This piece joins a male Luer lock to soft PVC tube (6.35 mm bore, 9.5 mm outside, 4 MPa modulus) in single-use lab lines. Measure from the Luer mouth face. The socket is 4.270 to 4.315 mm there, narrowing 0.06 mm per mm, 7.5 to 10.5 mm deep. Around it runs a two-start right-hand thread, 5 mm lead, 7.73 to 7.83 mm across, root 6.73 mm at most; behind it, stay under 6.73 mm to 5.5 mm depth. The male's tip reaches 7 mm in, its skirt 4.9 mm. The tube goes on coaxially at the far end.

Loads: 50 N pull between tube and thread, 0.1 N m held by fingers, 3 bar inside, and 0.8 bar in the unclamped tube. Expect alcohol and bleach wipes. Stay within 28 mm long and 12 mm across. We need 1,000,000 a year.

Neither seal may have a seam across it, and that settles most of the shape. I mould it in medical polypropylene, which stands the wipes while the socket is in steady tension.

The socket is 8.4 mm deep and the collar starts 6.4 mm from the mouth, so the male wedges before its tip or skirt can bottom. Two half-turn lugs replace a full thread, which would hook the side blocks of the mould. Sharing 50 N, they see about 6 MPa in shear.

On the hose end a single Ø8.5 crest stretches the tube 1.34 times and presses with about 2.8 bar, over three times the line's 0.8 bar. The diameter grows steadily from tip to crest, so an unsplit insert forms it and draws off along the axis. The Ø10.9 collar stops the tube and gives the fingers ten shallow scallops. It is also the thickest section, so the gate goes there.

The model, in build123d:

```python
"""Connector. Heights run up from the barb's tip at z = 0; the Luer mouth face, the brief's datum, is at z = length."""

from math import radians, tan
from build123d import *

length = 25.2
nose_z = 2.6
crest_z = 6.2
collar_z = 16.3
face_draft = 1  # on both faces of the collar and under the hub and lugs
tip_d = 6.6
tip_r = 0.75
nose_d = 6.85
crest_d = 8.5
crest_land = 0.1  # in place of a knife edge at the mould's parting
shoulder_angle = 3  # draft
waist_d = 6.8
shank_mid_d = 7.25
shank_top_d = 8.35
root_r = 0.4  # at the foot of the shank and of the neck
collar_d = 10.9
collar_h = 2.5
collar_r = 0.6
scallops = 10
scallop_r = 4.5
scallop_depth = 0.3
neck_d = 5.8
neck_r = 0.1  # under the hub
hub_d = 6.7
lug_d = 7.78
lug_h = 1.2
lug_top_r = 0.2
lug_foot_r = 0.1
starts = 2
lead = 5
lug_crest = 1.05
loaded_flank = 30
free_flank = 35
run_out_angle = 22
run_out_r = 1.5
lug_phase = 8  # from the mould's split to the middle of a lug; the parting steps down over the free flank there
mouth_d = 4.3
taper = 0.06  # on the diameter
socket_depth = 8.4
entry_r = 0.25
bore_d = 4.8
bore_draft = 0.5
bore_r = 0.1
transition_h = 1
lug_z = length - lug_h
throat_z = length - socket_depth
throat_d = mouth_d - taper * socket_depth


def slope(angle):
    return tan(radians(angle))


def underside(r):
    """The point at this radius on the drafted face under the hub and lugs."""
    return r, lug_z + (r - neck_d / 2) * slope(face_draft)


def corners(sketch, *points):
    """The sketch's corners nearest to these points."""
    return [sketch.vertices().sort_by_distance(point)[0] for point in points]


def make_passage():
    """The room inside: Luer socket, transition cone and barb bore."""
    bore_z = throat_z - transition_h
    with BuildPart() as passage:
        with BuildSketch(Plane.XZ):
            Polygon((0, 0), (bore_d / 2, 0), (bore_d / 2 - bore_z * slope(bore_draft), bore_z),
                    (throat_d / 2, throat_z), (mouth_d / 2, length), (0, length), align=None)
        revolve(axis=Axis.Z)
    return passage.part


def make_lug():
    """One start of the lock thread, centred on -X; its root lies buried in the hub."""
    major = lug_d / 2
    start = (0, 0, lug_z - lead / 2)
    radii = (neck_d / 2 + 2 * neck_r, major + lug_top_r)
    with BuildPart() as lug:
        # Blank whose ends run out into the hub, with a drafted underside and rounded edges
        with BuildSketch(Plane.XY.offset(lug_z - lug_h)):
            with BuildLine(mode=Mode.PRIVATE):
                middle = CenterArc((0, 0), major - run_out_r, 90 + run_out_angle, 180 - 2 * run_out_angle)
            SlotArc(middle, 2 * run_out_r)
        extrude(amount=2 * lug_h)
        with BuildSketch(Plane.XZ):
            Polygon(underside(0), underside(lug_d), (lug_d, length + lug_h), (0, length + lug_h), align=None)
        revolve(axis=Axis.Z, mode=Mode.INTERSECT)
        fillet(lug.faces().sort_by(Axis.Z)[-1].edges(), lug_top_r)
        fillet(lug.faces().sort_by(Axis.Z)[0].edges(), lug_foot_r)
        # Thread ridge
        with BuildSketch(Plane.XZ.shift_origin(start)):
            Polygon(*[(r, (r - major) * slope(loaded_flank)) for r in radii],
                    *[(r, lug_crest - (r - major) * slope(free_flank)) for r in radii[::-1]], align=None)
        sweep(path=Helix(lead, lead, major, center=start), is_frenet=True, mode=Mode.INTERSECT)
    return lug.part


collar_top = collar_z + collar_h
shoulder_z = crest_z + (crest_d - waist_d) / 2 * slope(shoulder_angle)
tip, nose = (tip_d / 2, 0), (nose_d / 2, nose_z)
ramp_top, crest = (crest_d / 2, crest_z - crest_land), (crest_d / 2, crest_z)
waist, shank_top = (waist_d / 2, shoulder_z), (shank_top_d / 2, collar_z)
rim_low = (collar_d / 2, collar_z + (collar_d - shank_top_d) / 2 * slope(face_draft))
rim_high = (collar_d / 2, collar_top - (collar_d - neck_d) / 2 * slope(face_draft))
neck_foot, neck_top = (neck_d / 2, collar_top), (neck_d / 2, lug_z)
hub_foot, hub_top = underside(hub_d / 2), (hub_d / 2, length)
lug = make_lug()
with BuildPart() as connector:
    # Nose, barb, shank, collar, neck and hub
    with BuildSketch(Plane.XZ) as outline:
        with BuildLine():
            pilot = Line(tip, nose)
            TangentArc(nose, ramp_top, tangent=pilot % 1)
            Polyline(ramp_top, crest, waist)
            ThreePointArc(waist, (shank_mid_d / 2, (shoulder_z + collar_z) / 2), shank_top)
            Polyline(shank_top, rim_low, rim_high, neck_foot, neck_top, hub_foot, hub_top, (0, length), (0, 0), tip)
        make_face()
        fillet(corners(outline, tip), tip_r)
        fillet(corners(outline, waist, neck_foot), root_r)
        fillet(corners(outline, rim_low, rim_high), collar_r)
        fillet(corners(outline, neck_top), neck_r)
        fillet(corners(outline, hub_top), lug_top_r)
    revolve(axis=Axis.Z)
    # Finger scallops; the mould's split runs through two opposite lands
    with BuildSketch(Plane.XY.offset(collar_z)):
        with PolarLocations(collar_d / 2 - scallop_depth + scallop_r, scallops, start_angle=90):
            Circle(scallop_r)
    extrude(amount=collar_h, mode=Mode.SUBTRACT)
    # Lock lugs
    with PolarLocations(0, starts, start_angle=lug_phase):
        add(lug)
    # Passage, rounded at both mouths
    add(make_passage(), mode=Mode.SUBTRACT)
    ends = connector.faces().filter_by(Plane.XY).sort_by(Axis.Z)
    fillet(ends[-1].inner_wires()[0].edges(), entry_r)
    fillet(ends[0].inner_wires()[0].edges(), bore_r)

result = connector.part
```
